A screwed seam on a robot arm needs a cover that keeps swarf and coolant mist off ten screw heads and can be removed by hand for a spanner. Measured from the joint's port face, the link under it tapers from 145 mm diameter at the face to 138.2 mm at 19 mm. It is solid from 0 to 9.7 mm, but for ten open slots 12.4 mm wide, and from 17 to 19 mm; between these lies the open groove with the screws. The neighbouring skins, with which the cover should be flush, are 148 mm across at the face and 141.2 mm at 19 mm. Nothing turns at this seam. One is fitted to each arm, 1,000 a year.

The cover must stretch, grip and resist coolant and oil, which points to a closed NBR band. Compression moulding suits a plain ring at 1,000 a year, since the tool is simple.

Once stretched onto the link, the outside follows the neighbours, from 148 mm down to 141.2 mm over 19 mm. Inside, the band is moulded to 143.5 mm at the port, where the link measures 145 mm, and to 136.7 mm at the far end, where the link measures 138.2 mm. That 0.75 mm a side makes it grip on both sides of the screws' groove. The outside is moulded smaller by the same stretch, from 146.5 mm to 139.7 mm. The wall is 1.5 mm throughout, enough to bridge the 7.3 mm groove and the 12.4 mm slots, and still soft enough to peel back by hand. A shallow groove, 0.2 mm deep, runs round the outside 8 mm from the port.

The stretch is set by what can be lost of it. Scatter in moulding can take 0.35 mm a side and 30 K of warming another 0.33 mm, 0.68 mm together, which leaves at least 0.07 mm of the 0.75 mm. A band with 0.3 mm a side at the far end and none at the port could hang up to 0.38 mm a side loose at the far end and about 0.7 mm at the port, and let mist in. If the outside were moulded to the neighbours' own size, the stretch would lift it 0.75 mm proud of their skins.

CAD program (OpenSCAD, mm):

```openscad
// Large link band.

$fn = 360;

BAND_GRIP = 0.75;  // a side, by which the band is moulded smaller than it sits on the link

flange_r = 74;
band_wall = 1.5;
link_band = [19, 70.6];  // length and far radius of the band at a link's end

// Outer radius of the band on a link's end, z from the flange's face.
function link_r(z) = flange_r + (link_band[1] - flange_r) * z / link_band[0];

// As moulded. Of the stretch, scatter takes up to 0.35 a side and 30 K of warming up to 0.33.
module link_band_profile() {
    length = link_band[0];
    seam = length - 11;
    translate([-BAND_GRIP, 0])
        polygon([
            [flange_r - band_wall, 0],
            [flange_r, 0],
            [link_r(seam - 0.5), seam - 0.5],
            [link_r(seam) - 0.2, seam],
            [link_r(seam + 0.5), seam + 0.5],
            [link_r(length), length],
            [link_r(length) - band_wall, length]
        ]);
}

rotate_extrude()
    link_band_profile();
```
